- One cheek of a swinging arm that carries the front wheels of a track. Two cheeks stand 67.5 mm apart, inside frame plates that are 80 mm apart.
- Datum: the pivot. y runs rearward, z up, in mm.
- Pivot (0, 0): plastic bush, 14 outside, with a flange 1 thick toward the frame plate.
- Damper pin (36, −55) and roller pin (−52, −30): 11.95 diameter, with a flat 5 from the axis, facing rearward. The pins must not turn.
- Cross post (−6, −62): M8 screw.
- Wheel axle (55, −111.5): 12 diameter.
- The track's lugs pass 16 from the roller pin's axis, in front of it.
- The arm swings up 25 degrees. The damper then pushes with 3.4 kN, shared by both cheeks.
- Mud, stones, crop spray.
- 480 a year.

From the cheek's inner face to the frame plate there is (80 − 67.5) / 2 = 6.25 mm, and the bush's flange takes 1 mm of it. A 5 mm plate leaves 0.25 mm of play, so the cheek is flat 5 mm 6061-T6, cut by laser. The damper's share presses on its hole with 1,700 / (12 × 5) = 28 MPa, which this alloy bears easily.

Only the bush's seat is reamed, to 14 mm. The two pin holes are D-shaped with 0.1 mm of play, so the flats stop the pins from turning without any further part. The axle's hole is 12.3 mm and the post's 8.5 mm.

Round the roller pin the outline stays within about 12 mm of the axis, which keeps it some 4 mm off the lugs. A small window lies below the pivot. Being flat, one blank serves as inner and outer cheek on both tracks.

CAD program (CadQuery, mm):

```python
"""Front arm. About its pivot; here x runs rearward (the brief's y) and y up (the brief's z), and the thickness lies along z."""

from math import sin, sqrt, tan
import cadquery as cq


def offset_from(origin, point):
    return (point[0] - origin[0], point[1] - origin[1])


CLEARANCE = {3: 3.4, 4: 4.5, 5: 5.5, 6: 6.6, 8: 8.5, 10: 11}
BELT_T = 10
TREAD_H = 14
GROUND_RUN = TREAD_H + BELT_T
WHEEL_D = {"Road": 125, "Bogie": 100, "Rear": 200}
AXLE_D = 12
FRONT_WHEEL = (25, GROUND_RUN + WHEEL_D["Road"] / 2)
PLATE_T = 5
PIN_D = 12
BUSH_D = 14
PIN_FLAT = 5
PIN_PLAY = 0.1
FRONT_PIVOT = (-30, 198)
FRONT_HORN = (-82, 168)
FRONT_POST = (-36, 136)
FRONT_EYE = (6, 143)


def outline(corners, radius=0):
    """A closed wire through corners (u, v) or (u, v, radius of the corner)."""
    points = [cq.Vector(c[0], c[1], 0) for c in corners]
    path = cq.Workplane("XY")
    for k, corner in enumerate(corners):
        r, here = corner[2] if len(corner) > 2 else radius, points[k]
        back = (points[k - 1] - here).normalized()
        ahead = (points[(k + 1) % len(points)] - here).normalized()
        half = back.getAngle(ahead) / 2
        start, end = here + back * (r / tan(half)), here + ahead * (r / tan(half))
        path = path.lineTo(start.x, start.y) if k else path.moveTo(start.x, start.y)
        if r:
            middle = here + (back + ahead).normalized() * (r / sin(half) - r)
            path = path.threePointArc((middle.x, middle.y), (end.x, end.y))
    return path.close()


AXLE_HOLE = AXLE_D + 0.3


def pin_hole(point):
    """Takes a pin's end, with its flat toward the rear."""
    r, flat = PIN_D / 2 + PIN_PLAY, PIN_FLAT + PIN_PLAY
    h = sqrt(r**2 - flat**2)
    return (
        cq.Workplane("XY", origin=(point[0], point[1], 0))
        .moveTo(flat, h)
        .threePointArc((-r, 0), (flat, -h))
        .close()
        .extrude(PLATE_T)
    )


arm = outline([(-14, 20, 14), (-30, -8, 20), (-68, -26, 9), (-56, -44, 9), (-34, -36, 12), (-20, -52, 12), (-16, -72, 10), (2, -78, 14), (42, -130, 16),
               (76, -122, 16), (50, -74, 30), (49, -48, 10), (28, -28, 30), (16, 14, 14)]).extrude(PLATE_T)
arm = arm.cut(outline([(2, -20), (10, -18), (22, -50), (10, -56)], 2.5).extrude(PLATE_T))
for p in (FRONT_EYE, FRONT_HORN):
    arm = arm.cut(pin_hole(offset_from(FRONT_PIVOT, p)))
arm = (
    arm.faces(">Z").workplane(origin=(0, 0, 0))
    .pushPoints([(0, 0)]).hole(BUSH_D)
    .pushPoints([offset_from(FRONT_PIVOT, FRONT_POST)]).hole(CLEARANCE[8])
    .pushPoints([offset_from(FRONT_PIVOT, FRONT_WHEEL)]).hole(AXLE_HOLE)
)

result = arm
```
